Clamped to a lug by an M10 bolt, this piece is the fixed journal on which a chain tensioner's arm swings. The arm must stay free when the bolt is fully tight.

Measured along the axis from the hardened washer that the piece stands on:
- The arm's boss has a 13.5 mm bore, 14 mm long, starting next to the washer. It needs 0.05 to 0.15 mm of play on the diameter and 0.2 to 0.5 mm endwise.
- Beyond the bore the boss opens to 16.5 mm for another 5.7 mm, ending in a 21 mm rim. The piece must stop the boss from coming off that way.
- The bolt's head, 16 mm across flats, presses on the far end and must clear the rim. The fillet under it is up to 11.2 mm across.
- Bolt preload: 20 to 25 kN.
- Wet and salty surroundings; 20,000 a year.

Bolt preload decides the material. Between a 10.5 mm bore for the bolt and a 13.4 mm journal, the foot has only 46 mm² left after its 0.2 mm chamfer. At 25 kN that is about 540 MPa, far beyond mild steel, so I use tempered 42CrMo4.

The journal leaves 0.1 mm of play in the boss. It is 14.4 mm long under the collar, 0.4 mm more than the bore, so tightening the bolt can't pinch the boss.

The collar is 16 mm across, with 0.25 mm of room all round in the boss's opening, and holds the boss on the ledge there. It is 6.2 mm long, which lifts the bolt's head 0.5 mm clear of the rim. A countersink to 11.5 mm clears the fillet under the head.

It is turned from bar of the collar's diameter. Journal, foot and shoulder are cut in one chucking, so that running diameter and length stay true to each other. Zinc plating follows.

CAD program (CadQuery, mm):

```python
"""Pivot sleeve."""

import cadquery as cq

ARM_T = 4  # the arm's thickness round the boss
BOSS_L = 15  # the boss's length between arm and washer
BOSS_BORE = 13.5  # reamed H7
RIM_H = 0.7
SEAT_DEPTH = ARM_T + 1  # under the arm's face
BORE_L = ARM_T + BOSS_L - SEAT_DEPTH
CHAMFER = 0.2  # broken edges
SLEEVE_D = BOSS_BORE - 0.1
SLEEVE_BORE = 10.5  # ISO 273 fine for M10
COUNTERSINK_D = 11.5  # clears the fillet under an ISO 4017 M10 head, 11.2 across at most
COLLAR_D = 16
COLLAR_CHAMFER = 0.5
COLLAR_T = SEAT_DEPTH + RIM_H + 0.5  # keeps the bolt's head off the rim
ARM_PLAY = 0.4  # end play
SLEEVE_L = BORE_L + ARM_PLAY  # under the collar

sleeve = (
    cq.Workplane("XY")
    .circle(SLEEVE_D / 2)
    .extrude(SLEEVE_L)
    .faces(">Z")
    .workplane()
    .circle(COLLAR_D / 2)
    .extrude(COLLAR_T)
    .faces("<Z")
    .edges()
    .chamfer(CHAMFER)
    .faces(">Z")
    .edges()
    .chamfer(COLLAR_CHAMFER)
    .faces(">Z")
    .workplane()
    .cskHole(SLEEVE_BORE, COUNTERSINK_D, 90)
)

result = sleeve
```
